- Gives the operator panel of a laboratory chiller one smooth, wipeable face with room for lettering, and hides the gap round the display and the ends of four board posts.
- Datum: the display's centre on the flat steel front panel; x right, z up, in mm.
- Display: 79 x 34, flush with the panel, in an opening of 80.5 x 35.5; its view, in the middle, is 60 x 24.
- Keys at z -45.5, standing 1.3 out of the panel: three 12 x 12 at x -36, -18 and 0, and one 30 x 12 with round ends at x 27. Each needs 0.5 of play all round.
- Post ends, flush: x ±25, z 23 and -63.
- Room: a screw head begins at z 30.4, the air grille at x 53.5, the filler's opening at x -76.5.
- Fingers press beside it all day, and filling may splash it.
- 2,000 a year.

Self-adhesive PET film, 0.25 mm thick, is cut on a steel-rule die, which is cheap to make for 2,000 a year. The film is thin enough to leave the keys 1.05 mm proud, so a finger still finds them.

- **Display window:** 76 x 31 mm, so that the film spans the 0.75 mm gap round the display and laps 1.5 mm over its rim on every side. A window of the display's own size would hide the gap only if film and display both sat dead true; any shift would bare a slit, where a splash can run in. With the lap, the display can shift the whole 0.75 mm in its opening and still have 0.75 mm of its rim under the film. The window clears the display's view by 8 mm at each side and by 3.5 mm above and below.
- **Key openings:** 1 mm larger than the keys, so that no key catches on the film. The film is open here and not stretched over the keys, so it does not stiffen them.
- **Outline:** 91 x 119 mm with 1 mm corners. The width leaves 3 mm of film beyond the outer key openings, about the least strip for a steel-rule die. The top edge covers the upper posts and stops 1.4 mm below the screw head.

CAD program (OpenSCAD, mm):

```openscad
// Overlay. The origin is the middle of its back, 30.5 below the display's centre;
// x points right, y up and z out of the panel.
// OVERLAY_Z, LCD_Z and KEY_Z are heights above the front panel's lower edge.

$fn = 96;

OVERLAY_Z = 100.5;
OVERLAY = [91, 119];
OVERLAY_T = 0.25;
LCD_Z = 131;
LCD_BEZEL = [79, 34];
LCD_LAP = 1.5;  // of the film over the display's rim
KEY_Z = 85.5;
KEY = 12;
KEY_PITCH = 18;
KEY_PLAY = 1;

// A rectangle with corners of radius r.
module pad(size, r) {
    offset(r = r)
        square([size[0] - 2 * r, size[1] - 2 * r], center = true);
}

// A slot with round ends, of the given overall size.
module slot(size) {
    hull()
        for (side = [-1, 1])
            translate([side * (size[0] - size[1]) / 2, 0])
                circle(d = size[1]);
}

// Three function keys, and one long key for down and up.
module keys(grow = 0) {
    for (i = [-2:0])
        translate([i * KEY_PITCH, 0])
            pad([KEY + grow, KEY + grow], 1.5);
    translate([1.5 * KEY_PITCH, 0])
        slot([KEY_PITCH + KEY + grow, KEY + grow]);
}

module overlay() {
    linear_extrude(height = OVERLAY_T)
        difference() {
            pad(OVERLAY, 1);
            translate([0, LCD_Z - OVERLAY_Z])
                pad(LCD_BEZEL - 2 * [LCD_LAP, LCD_LAP], 1);
            translate([0, KEY_Z - OVERLAY_Z])
                keys(KEY_PLAY);
        }
}

overlay();
```
